Inside a robot joint, the motor needs a carrier that lines it up with the reducer. 150 a year. Datum: the reducer's rear face on the joint axis, z toward the motor.

Around it: a housing bored 110 mm H7, with a shoulder at z = 5 and an 85 mm hole behind. Eight M4 screws on a 102 mm circle clamp reducer and carrier on that shoulder. The stator is 76 mm across and runs from z = 6 to 37; its windings, 71 mm across, reach 2.5 mm further. A sealing disc closes the front, with a 91.9 mm rim 1 mm thick and a 76 mm spigot to z = 3. The rotor's rear bearing, 25 × 37 × 7 mm, ends at z = 50. There the brake begins, with an 80 mm spigot 1.5 mm long and three M3 screws on a 68 mm circle. The motor's plug needs 13 mm to pass rearward. Its leads then lie in a notch in the brake, 16 mm wide and open outward from a radius of 30 mm. Anticlockwise as seen from behind, from midway between two M4 screws, the notch is at 240° and the M3 screws are at 30°, 150° and 270°. The rotor turns at 3,030 rpm; the brake reacts 2 N m.

What matters is that the rear bearing runs true to the reducer, which shares the housing's bore. So the carrier is a turned cup. Its 109.99 mm rim, held to h6, and the bearing's seat are cut in one chucking. 6061 is easy to turn and leads the stator's heat out to the housing.

The rim fills the 5 mm between reducer and shoulder and has eight 4.5 mm holes. The cup behind it is 84 mm across. That leaves 0.5 mm to the housing's hole and a 4 mm wall round the stator, which is bonded in against a 1 mm step at z = 37.

The rear wall is 9 mm thick: 7 mm for the bearing and 2 mm for a shoulder that overlaps its outer ring. The bearing enters from behind, and the brake, centred in an 80 mm recess, shuts it in without a circlip. The brake's 2 N m puts only about 20 N on each M3 screw. A 13 mm hole passes the plug.

The model, in CadQuery:

```python
"""Large motor case. Here z counts from the housing's mouth, so the reducer's rear face lies at z = 31."""

import cadquery as cq

CLEAR = {2.5: 2.9, 3: 3.4, 4: 4.5, 5: 5.5, 6: 6.6, 8: 9}
LEAD_IN = 0.5
PRESS = 0.02
bearing_od, bearing_width = 37, 7
bore = 110
screw, screws, outer_pcd = 4, 8, 102
race_d, flex_z, seat_z = 88, 31, 36
lead_hole = 13
stator_d, stator_z = 76, (37, 68)
case_d, wall_z, brake_d = 84, (72, 81), 80
stack_screw, stack_pcd = 3, 68
LEADS_ANGLE = 240
STACK_PILOT = 1.5
CENTRING_PLAY = 0.01  # reducer and motor case share the housing's H7 bore, which keeps the rotor's two bearings in line
SEAL_PLATE_RIM = 1
BEARING_SHOULDER = 2
EDGE = 0.3

inner, outer = wall_z
recess, floor = race_d + 4, flex_z + SEAL_PLATE_RIM
rear_bearing_z = outer - bearing_width
# The bore of the shoulder in front of the rear bearing's outer ring.
shoulder_d = bearing_od - 2 * BEARING_SHOULDER

stator_r = stator_d / 2
centring_r = (bore - CENTRING_PLAY) / 2
case_r = case_d / 2
bearing_r = (bearing_od - PRESS / 2) / 2
top = outer + STACK_PILOT

# (radius, z) corners of the half section, with its chamfers
profile = [
    (stator_r, floor + EDGE),
    (stator_r + EDGE, floor),
    (recess / 2, floor),
    (recess / 2, flex_z),
    (centring_r - EDGE, flex_z),
    (centring_r, flex_z + EDGE),
    (centring_r, seat_z - EDGE),
    (centring_r - EDGE, seat_z),
    (case_r, seat_z),
    (case_r, top - LEAD_IN),
    (case_r - LEAD_IN, top),
    (brake_d / 2, top),
    (brake_d / 2, outer),
    (bearing_r + EDGE, outer),
    (bearing_r, outer - EDGE),
    (bearing_r, rear_bearing_z),
    (shoulder_d / 2, rear_bearing_z),
    (shoulder_d / 2, inner),
    (stator_r - 1, inner),
    (stator_r - 1, stator_z[1]),
    (stator_r, stator_z[1]),
]

part = cq.Workplane("XZ").polyline(profile).close().revolve(360, (0, 0, 0), (0, 1, 0))

flange_holes = (
    cq.Workplane("XY", origin=(0, 0, seat_z))
    .polarArray(outer_pcd / 2, 180 / screws, 360, screws)
    .circle(CLEAR[screw] / 2)
    .extrude(flex_z - seat_z)
)
brake_screws = (
    cq.Workplane("XY", origin=(0, 0, outer))
    .polarArray(stack_pcd / 2, 30, 360, 3)
    .circle(stack_screw / 2)
    .extrude(inner - outer)
)
# The hole in the motor case's rear wall, which the motor's plug passes.
motor_leads = (
    cq.Workplane("XY", origin=(0, 0, outer))
    .polarArray((stator_d - lead_hole - 3) / 2, LEADS_ANGLE, 360, 1)
    .circle(lead_hole / 2)
    .extrude(inner - outer)
)

result = part.cut(flange_holes).cut(brake_screws).cut(motor_leads)
```
